Users look through this pane at the outer two of three fuses in a 690 V switch; a monitor hides the middle one. It also keeps fingers off all three. 20,000 a year.

Datum: X from the centreline, Y up from the fuses' middle, Z out from the mounting plate.

- The frame's opening is 201.4 mm wide and ends at Y 74.2. Its front is an arc of 2,450 mm radius with its crest at Y 133, Z 136.4. Below, it rounds off with a 60 mm radius about Y −36.6, Z 88.
- Beside the opening, the frame's inner face lies 5.1 mm behind that front and the fuse holder 7.3 mm behind it. Screw bosses begin at X ±106.
- Four pillars of 10.8 mm pass through at X ±34, Y −34 and 25.5.
- Wires, one or two together, pass at X ±24.5, Y −28.5 and 29. A monitor housing covers X ±43, Y −43.5 to 38.
- No separate fasteners.

Transparent, tough and flame-retardant points to polycarbonate, moulded in a polished tool. An even 2.5 mm wall keeps the view free of sink marks.

The pane is 200.4 mm wide, 0.5 mm clear of the frame on each side. It follows the frame's curve 2.8 mm behind the front and rounds down at the lower end to Z 114.

Along both sides runs a flange 2.2 mm thick, out to X ±105.2. It fills the space between frame and holder, so the frame's own screws clamp the window. The flange's edge is hidden, which makes it the place for the gate.

Holes of 11.2 mm clear the pillars, and slots of 6 × 10 mm pass the wires. All of them lie under the monitor housing, so the visible part of the pane is unbroken.

The model, in CadQuery:

```python
"""Window."""

from math import hypot, sqrt
import cadquery as cq

WALL, DRAFT, PLAY = 2.5, 0.55, 0.2
COVE = 1.25
BOTH = (-1, 1)
HALF_W = 124.7
BASE_H = 88
TOP_END = 164
HOOD_Z = 91
CROWN_R = 2450
CROWN_Y = 133
CROWN_Z = 136.4
HEEL = -96.5
HEEL_R = 60
HEEL_Y = HEEL + sqrt(HEEL_R**2 - (HOOD_Z - BASE_H) ** 2)
PANE_X, PANE_TOP, PANEL_DROP, PANE_DROP, FACE_DROP, LIP_Z = 100.2, 74, 2.6, 2.8, 7.3, 114
LAND_DROP = PANEL_DROP + WALL
PILLARS = [(s * 34, y) for s in BOTH for y in (-34, 25.5)]
PILLAR_D = 10.8
LEAD_X = 24.5
LEAD_Y = (-28.5, 29)
RISE = 140 - LIP_Z


def crown_point(y, drop):
    return y, CROWN_Z - CROWN_R + sqrt((CROWN_R - drop) ** 2 - (y - CROWN_Y) ** 2)


def heel_point(z, rim):
    return HEEL_Y - sqrt((HEEL_R - rim) ** 2 - (z - BASE_H) ** 2), z


def corner_point(drop, rim):
    """Where the heel arc meets the crown arc."""
    dy, dz = CROWN_Y - HEEL_Y, CROWN_Z - CROWN_R - BASE_H
    d = hypot(dy, dz)
    along = ((HEEL_R - rim) ** 2 - (CROWN_R - drop) ** 2 + d**2) / (2 * d)
    aside = sqrt((HEEL_R - rim) ** 2 - along**2)
    return HEEL_Y + (along * dy + aside * dz) / d, BASE_H + (along * dz - aside * dy) / d


def band(outer, inner, start, end, radius):
    """A curved wall between two (drop, rim) side views, its inside corner rounded."""
    far = PANE_TOP + 5
    top, bottom = corner_point(*outer), corner_point(*inner)
    return (
        cq.Workplane("YZ", origin=(start, 0, 0))
        .moveTo(*heel_point(LIP_Z, outer[1]))
        .threePointArc(heel_point((LIP_Z + top[1]) / 2, outer[1]), top)
        .threePointArc(crown_point(0, outer[0]), crown_point(far, outer[0]))
        .lineTo(*crown_point(far, inner[0]))
        .threePointArc(crown_point(0, inner[0]), bottom)
        .threePointArc(heel_point((LIP_Z + bottom[1]) / 2, inner[1]), heel_point(LIP_Z, inner[1]))
        .close()
        .extrude(end - start)
        .edges(cq.selectors.NearestToPointSelector(((start + end) / 2, *bottom)))
        .fillet(radius)
    )


def drafted_block(half, v0, v1):
    return (
        cq.Workplane("XY", origin=(0, (v0 + v1) / 2, LIP_Z))
        .rect(2 * half, v1 - v0)
        .extrude(RISE, taper=DRAFT)
    )


def is_flange_root(edge):
    """The curved inside corners between the pane and its flanges."""
    p = edge.positionAt(0.5)
    drop = CROWN_R - hypot(p.y - CROWN_Y, p.z - CROWN_Z + CROWN_R)
    rim = HEEL_R - hypot(p.y - HEEL_Y, p.z - BASE_H)
    return edge.geomType() != "LINE" and abs(p.x) < PANE_X + 1 and 5 < min(drop, rim + WALL) < 6


window = band((PANE_DROP, 0.3), (PANE_DROP + WALL, 0.3 + WALL), -PANE_X, PANE_X, COVE)
window = window.intersect(drafted_block(PANE_X, -TOP_END, TOP_END))

# flanges behind the frame
for start, end in ((-PANE_X - 5, -PANE_X + 2.7), (PANE_X - 2.7, PANE_X + 5)):
    window = window.union(band((LAND_DROP, WALL + 0.1), (FACE_DROP, 4.8), start, end, COVE / 2))
window = window.intersect(drafted_block(HALF_W, -TOP_END, PANE_TOP))
window = window.edges().filter(is_flange_root).fillet(COVE / 2)

# under the monitor
pillar_holes = (
    cq.Workplane("XY", origin=(0, 0, LIP_Z))
    .pushPoints(PILLARS)
    .circle(PILLAR_D / 2 + PLAY)
    .extrude(RISE)
)
lead_slots = (
    cq.Workplane("XY", origin=(0, 0, LIP_Z))
    .pushPoints([(s * LEAD_X, y) for s in BOTH for y in LEAD_Y])
    .rect(6, 10)
    .extrude(RISE)
)
window = window.cut(pillar_holes).cut(lead_slots)

result = window
```
